The open nose of a pipe clamp is a cage of steel ribs. Struts tie neighbouring ribs together and give small control brackets something to be welded to.

Requirements:
- Bridge two ribs, each 20 mm thick, whose middle planes pass through the machine's axis 45 degrees apart.
- The strut's centre line lies 255 mm from the axis at its middle, square to the line that halves the angle.
- Each rib offers a band about 38 mm wide to weld to.
- Carry a hand pull of 300 N at mid-length, from a valve bracket.
- Outdoor use, with knocks from pipe ends and hands reaching past.
- Four a machine, 120 a year.

A short tie with a small load needs no more than a piece of bar. I take 16 mm round S355: it has no edges for a hand to meet, and is much narrower than the rib's 38 mm band, which leaves room for the weld.

The ribs spread outward, so each end is mitred at 22.5 degrees to lie flat on its rib. Along the centre line the strut measures 2 × (255 × tan 22.5° − 10/cos 22.5°) = 189.6 mm, and it is longest on its outer side.

With 300 N at the middle, and the ends taken as hinged, bending is 300 × 190/4 = 14,250 N mm. Divided by the bar's 402 mm³ that is 35 MPa. Two saw cuts make the piece; it is painted with the welded nose.

The model, in OpenSCAD:

```openscad
// Nose strut. The origin is the middle of its centre line, 255 from the machine's axis; +Z points away from that axis.

$fn = 96;

RIBS = 8;
RIB_HALF = 180 / RIBS;
RIB_T = 20;
STRUT_D = 16;
STRUT_R = 255;
BAR = 40;

// Half the length of a chord that butts against two radial spokes.
function between_spokes(radius, half_angle, spoke) =
    radius * tan(half_angle) - spoke / 2 / cos(half_angle);

// A bar along Y, whose ends lean out toward +Z.
module mitred(half, angle) {
    lean = BAR * tan(angle);
    intersection() {
        rotate([90, 0, 0])
            linear_extrude(2 * (half + BAR), center = true)
                children();
        rotate([90, 0, 90])
            linear_extrude(2 * BAR, center = true)
                polygon([
                    [-half + lean, -BAR],
                    [half - lean, -BAR],
                    [half + lean, BAR],
                    [-half - lean, BAR]
                ]);
    }
}

mitred(between_spokes(STRUT_R, RIB_HALF, RIB_T), RIB_HALF)
    circle(d = STRUT_D);
```
